- Body of a small steam generator, lying level. It holds boiling water and steam at up to 2.7 bar gauge.
- Datum: its axis and its heater-end face. A flat round plate is welded over each end.
- Through the heater end comes an immersion heater of 2.8 kW, 28 mm in diameter, centred 20 mm below the axis and reaching 215 mm in. It must stay under water and clear of the far end.
- A probe holds the water level 28 mm above the axis. Steam space is needed above that.
- Three 10 mm pipes are welded in: steam out at the top, 35 mm from the datum face; drain at the bottom, 55 mm; feed at the top, 75 mm.
- Two threaded bosses with 18 mm spigots stand on top, at 130 and 185 mm, for pressure sensor and safety valve.
- Two cradles carry it from below, 13 and 200 mm from the datum face.
- 300 a year. Salts in the feed water concentrate as it boils.

A standard 114.3 × 3 mm tube in 316L is sawn to length and drilled. Boiling concentrates chlorides, which attack 304 sooner.

The diameter comes from what has to fit one above the other. With a bore radius of 54 mm, the heater's top lies 34 mm under water and 26 mm is left above the water for steam. The next common tube, 88.9 mm, would leave only 13 mm, and boiling water would splash into the steam outlet.

The 34 mm over the heater holds about 0.8 L. At 2.8 kW about 1.3 g boils off each second, so the heater stays covered for some ten minutes if the feed stops.

A length of 235 mm leaves 20 mm beyond the heater's tip. Pressure asks little of the wall: 0.27 × 54 / 3 = 5 MPa. The 3 mm is there for welding in pipes, bosses and ends.

The holes are 0.1 mm over the pipes and spigots, which keeps the weld gaps small. The drain hole is at the lowest line, so the tube empties.

The part in FreeCAD (millimetres):

```python
"""Boiler tube."""

import FreeCAD as App
import Part
from FreeCAD import Vector

WALL = 3
PIPE_D = 10
BOILER_Y = 85
BOILER_D = 114.3
BOILER_LEN = 235
BOILER_IN = BOILER_D / 2 - WALL
RISER_Y = 120
BLOWDOWN_Y = 140
FEED_Y = 160
TRANSMITTER_Y = 215
RELIEF_Y = 270


def bore(part, places, d, depth):
    """Holes in the part being built, reaching depth to both sides of each place."""
    for x, y, z in places:
        part = part.cut(Part.makeCylinder(d / 2, 2 * depth, Vector(x, y, z - depth)))
    return part


BOILER_HOLES = [(RISER_Y, 1, PIPE_D + 0.1), (FEED_Y, 1, PIPE_D + 0.1), (BLOWDOWN_Y, -1, PIPE_D + 0.1), (RELIEF_Y, 1, 18.1), (TRANSMITTER_Y, 1, 18.1)]

p = Part.makeCylinder(BOILER_D / 2, BOILER_LEN, Vector(0, 0, 0), Vector(0, 1, 0))
p = p.cut(Part.makeCylinder(BOILER_IN, BOILER_LEN, Vector(0, 0, 0), Vector(0, 1, 0)))
for y, side, d in BOILER_HOLES:
    p = bore(p, [(0, y - BOILER_Y, side * BOILER_IN)], d, 6)

result = p
Part.show(result)
```
